Core of a servo case, 10,000 a year; dry, dusty. Datum: base centre, x toward motor, z up, mm. Body 40×20. Covers meet it at z7.5 and z27.5 in stepped seams (0.6 inset, 1 high), M2 screws at ±17.6, ±7.6.

Below: motor ø17×18 at x10.2, face z21.2, boss ø6×1, M1.6 at y±5, 2 W; potentiometer 11×10 at x−10.3, face z20.2, M1.6 at x−12.3, y±6.9; board ears 0.8 thick from z6.5, x−13.3 to 1.2; lead grommet 6 wide, −x end, up to z7.55.

Above: bearing ø11×3 at x−10.3, top z23.7, 283 N; pin ø2.5 at x0.9, foot z21.2, 105 N; pin ø2 at x10.2, foot z26.9. Motor pinion ø3.84 to z25.1. Wheel ø16, z24–25, on the ø2.5 pin; wheel ø15 from z26.5 on the other, hollow ø4.5 up to z29.8, with its pinion's foot at z29.55. Stop pin ø2, 6.1 off the output axis, down to z26.7, stops ±95° from −x, 320 N.

The motor's 2 W must leave through this piece and two pins must stay tight in it, so I mill it from 6061-T6 and anodise it with the seats plugged.

A deck divides it. Below is an open bay with a ø17.1 motor pocket, which leaves 1.25 mm of end wall. Above is a gear tray at z 23.7. The ø2.5 pin is seated 2.5 mm deep, 0.02 tight.

The ø2 pin stands right over the motor pinion. It gets a ø4 post, with 1 mm of wall round the pin, on a bridge 1 mm thick. The bridge's underside at z 25.3 lets the ø16 wheel slide beneath with 0.3 mm to spare.

Two lugs, 2 mm wide, rise from the tray to z 28.5 and overlap the stop pin by 1.8 mm. Notches in the lower lip take the board's ears and the grommet. The M2 holes are blind, threaded 4.6 deep from both ends.

CAD program (CadQuery, mm):

```python
"""Middle case."""

from math import cos, radians, tan
import cadquery as cq

LENGTH = 40
WIDTH = 20
CORNER_R = 1
Z_LOW_SEAM, Z_HIGH_SEAM, SEAM_GAP = 7.5, 27.5, 0.05
LEAD_IN, SMALL_LEAD_IN = 0.3, 0.2  # on seats; on lips and pin sockets
SCREW_X = 17.6
SCREW_Y = 7.6
LIP_INSET = 0.6
LIP_H = 1
LIP_R = 1.7
WALL = 1.2
ROOM_CUT = 5.2
ROOM_R = 3.2
Z_LOW_LIP, Z_HIGH_LIP = Z_LOW_SEAM - LIP_H, Z_HIGH_SEAM + LIP_H
M2 = (2, 0.4, 1.6, 2.2, 4, 1.6)
M1_6 = (1.6, 0.35, 1.25, 1.8, 3.2, 1.3)
CASE_TAP_DEPTH, CASE_DRILL_DEPTH = 4.6, 6
MOTOR_PINION, WHEEL_1 = (0.3, 10, 0.4), (0.3, 52, -0.4)  # the finest hob is module 0.3
PINION_1, WHEEL_2 = (0.3, 13, 0.5), (0.3, 49, -0.5)
PINION_3, OUTPUT_WHEEL = (0.4, 13, 0.5), (0.4, 43, -0.5)


def centres(pinion, wheel):
    return pinion[0] * (pinion[1] + wheel[1]) / 2


X_OUTPUT = -10.3
X_MIDDLE = X_OUTPUT + centres(PINION_3, OUTPUT_WHEEL)
X_OUTER = X_MIDDLE + centres(PINION_1, WHEEL_2)
X_MOTOR = X_MIDDLE + centres(MOTOR_PINION, WHEEL_1)
Z_DECK = 20.2
Z_MOTOR = 21.2
Z_TRAY = 23.7
Z_BRIDGE = (25.3, 26.3)
Z_POST = 29.5
TRAY_R, BRIDGE_W, POST_D, WHEEL_ROOM_D, POCKET_R, CHAMBER_D = 8.4, 6, 4, 16, 1.6, 4.4
BAY_END, HORN_R, MOTOR_PLAY = 5, 0.5, 0.1
LUG_W, LUG_Y, LUG_R = 2, 5.6, 0.4
MIDDLE_PIN, OUTER_PIN = (2.5, 17.8, Z_MOTOR), (2, 11.8, 26.9)
PIN_PRESS = -0.02
REAM_STOCK = 0.2
PIN_SUMP = 0.5
STOP_PIN_D = 2
STOP_R = 6.1
STOP_ANGLE = 95
LOWER_BEARING = (5, 11, 3)
SEAT_SHOULDER = 0.6
MOTOR_D = 17
MOTOR_SCREW_Y = 5
PILOT_D = 6.02
PILOT_DEPTH = 1.2
POT_SCREW_X = -2
POT_SCREW_Y = 6.9
BOARD_T = 0.8
BOARD_PLAY = 0.2
BOARD_END_PLAY = 0.1
X_EARS = (-13.3, 1.2)
Z_EAR_NOTCH = Z_LOW_LIP + BOARD_T + BOARD_END_PLAY
RELIEF_W = 6
Z_RELIEF_NOTCH = Z_LOW_SEAM + SEAM_GAP
CASE_SCREWS = [(sx * SCREW_X, sy * SCREW_Y) for sx in (-1, 1) for sy in (-1, 1)]
MOTOR_SCREWS = [(X_MOTOR, s * MOTOR_SCREW_Y) for s in (-1, 1)]
POT_SCREWS = [(X_OUTPUT + POT_SCREW_X, s * POT_SCREW_Y) for s in (-1, 1)]
GEAR_PINS = [(X_MIDDLE, MIDDLE_PIN, Z_TRAY), (X_OUTER, OUTER_PIN, Z_POST)]  # with the height of each socket's mouth


def level(z):
    return cq.Workplane("XY", origin=(0, 0, z))


def rounded_block(length, width, r, z_low, z_high):
    return level(z_low).rect(length, width).extrude(z_high - z_low).edges("|Z").fillet(r)


def cylinders(places, d, z_low, z_high):
    return level(z_low).pushPoints(places).circle(d / 2).extrude(z_high - z_low)


def bay():
    """The electronics bay, open to the motor's pocket between two horns."""
    return (
        level(Z_LOW_LIP)
        .center((BAY_END - LENGTH / 2 + WALL) / 2, 0)
        .rect(LENGTH / 2 - WALL + BAY_END, WIDTH - 2 * WALL)
        .extrude(Z_DECK - Z_LOW_LIP)
        .edges("|Z and <X")
        .chamfer(ROOM_CUT)
        .edges("|Z")
        .fillet(ROOM_R)
        .union(cylinders([(X_MOTOR, 0)], MOTOR_D + MOTOR_PLAY, Z_LOW_LIP, Z_DECK))
        .edges("|Z")
        .filter(lambda e: BAY_END - 1 < e.Center().x < BAY_END)
        .fillet(HORN_R)
    )


def tray():
    """The sunk top of the deck, round the bridge that carries the outer pin and the two lugs that the stop pin meets."""
    face = X_OUTPUT - STOP_R * cos(radians(STOP_ANGLE)) + STOP_PIN_D / 2
    depth = Z_HIGH_LIP - Z_TRAY
    bridge = (
        level(Z_TRAY)
        .center(LENGTH / 2, 0)
        .slot2D(LENGTH - 2 * X_MOTOR + BRIDGE_W, BRIDGE_W)
        .extrude(depth)
    )
    lug = rounded_block(LUG_W, WIDTH - 2 * LUG_Y, LUG_R, Z_TRAY, Z_HIGH_LIP)
    return (
        level(Z_TRAY)
        .slot2D(-2 * X_OUTPUT + 2 * TRAY_R, 2 * TRAY_R)
        .extrude(depth)
        .cut(bridge)
        .cut(lug.translate((face + LUG_W / 2, WIDTH / 2, 0)))
        .cut(lug.translate((face + LUG_W / 2, -WIDTH / 2, 0)))
        .faces(">Z")
        .wires()
        .toPending()
        .offset2D(-POCKET_R)
        .offset2D(POCKET_R)
        .extrude(-depth, combine=False)
    )


def turned(profile):
    """The solid of a half section given as (diameter, z) corners."""
    return (
        cq.Workplane("XZ")
        .polyline([(d / 2, z) for d, z in profile])
        .close()
        .revolve(360, (0, 0, 0), (0, 1, 0))
    )


def tapped_hole(thread_d, drill_d, tap_depth, drill_depth):
    """A blind thread with a chamfered mouth and a 140 degree drill point, from z = 0 down."""
    point = drill_d / 2 / tan(radians(70))
    return turned([(0, 0), (thread_d + 0.2, 0), (thread_d, -0.1), (thread_d, -tap_depth), (drill_d, -tap_depth), (drill_d, -drill_depth), (0, -drill_depth - point)])


def seat(d, depth, lead=LEAD_IN):
    """A flat-bottomed bore with a lead-in, from z = 0 down."""
    return turned([(0, 0), (d + 2 * lead, 0), (d, -lead), (d, -depth), (0, -depth)])


def pin_socket(pin_d, fit, depth, sump=PIN_SUMP):
    """A reamed socket with a lead-in and the end of its drilled hole, from z = 0 down."""
    d, drill_d, lead = pin_d + fit, pin_d - REAM_STOCK, SMALL_LEAD_IN
    return turned([(0, 0), (d + 2 * lead, 0), (d, -lead), (d, -depth), (drill_d, -depth), (drill_d, -depth - sump), (0, -depth - sump)])


def flipped(tool):
    return tool.rotate((0, 0, 0), (1, 0, 0), 180)


p = (
    rounded_block(LENGTH - 2 * LIP_INSET, WIDTH - 2 * LIP_INSET, LIP_R, Z_LOW_LIP, Z_HIGH_LIP)
    .faces("<Z or >Z")
    .edges()
    .chamfer(SMALL_LEAD_IN)
    .union(rounded_block(LENGTH, WIDTH, CORNER_R, Z_LOW_SEAM + SEAM_GAP, Z_HIGH_SEAM - SEAM_GAP))
)

# Bay and motor pocket; notches in the lower lip for the strain relief and the board's ears
relief_notch = cq.Workplane("XY").box(4 * WALL, RELIEF_W, Z_RELIEF_NOTCH - Z_LOW_LIP, centered=(True, True, False))
ear_notch = cq.Workplane("XY").box(X_EARS[1] - X_EARS[0] + 2 * BOARD_PLAY, WIDTH, Z_EAR_NOTCH - Z_LOW_LIP, centered=(True, True, False))
p = (
    p.cut(bay())
    .cut(cylinders([(X_MOTOR, 0)], MOTOR_D + MOTOR_PLAY, Z_DECK, Z_MOTOR))
    .cut(relief_notch.translate((-LENGTH / 2, 0, Z_LOW_LIP)))
    .cut(ear_notch.translate((sum(X_EARS) / 2, 0, Z_LOW_LIP)))
)

# Gear tray; gear 1 reaches under the bridge to the motor pinion, and the post on the bridge reaches up into gear 2
p = (
    p.cut(tray())
    .cut(cylinders([(X_MIDDLE, 0)], 2 * TRAY_R, Z_TRAY, Z_BRIDGE[0]))
    .cut(cylinders([(X_OUTER, 0)], WHEEL_ROOM_D, Z_BRIDGE[1], Z_HIGH_LIP))
    .union(cylinders([(X_OUTER, 0)], POST_D, Z_BRIDGE[1], Z_POST))
    .cut(flipped(seat(PILOT_D, PILOT_DEPTH)).translate((X_MOTOR, 0, Z_MOTOR)))
    .cut(cylinders([(X_MOTOR, 0)], CHAMBER_D, Z_MOTOR, Z_BRIDGE[0]))
)

# Bearing seat and pin sockets; the middle one is drilled through
p = p.cut(seat(LOWER_BEARING[1], LOWER_BEARING[2]).translate((X_OUTPUT, 0, Z_TRAY)))
p = p.cut(cylinders([(X_OUTPUT, 0)], LOWER_BEARING[1] - 2 * SEAT_SHOULDER, Z_LOW_LIP, Z_HIGH_LIP))
for (x, (pin_d, _, z_foot), z_mouth), sump in zip(GEAR_PINS, (Z_MOTOR - Z_DECK, PIN_SUMP)):
    p = p.cut(pin_socket(pin_d, PIN_PRESS, z_mouth - z_foot, sump).translate((x, 0, z_mouth)))

# Holes for the motor, potentiometer and case screws
for places, d in ((MOTOR_SCREWS, M1_6[3]), (POT_SCREWS, M1_6[0])):
    p = p.cut(cylinders(places, d, Z_DECK, Z_TRAY))
case_hole = tapped_hole(M2[0], M2[2], CASE_TAP_DEPTH, CASE_DRILL_DEPTH)
for x, y in CASE_SCREWS:
    p = p.cut(case_hole.translate((x, y, Z_HIGH_LIP)))
    p = p.cut(flipped(case_hole).translate((x, y, Z_LOW_LIP)))

result = p
```
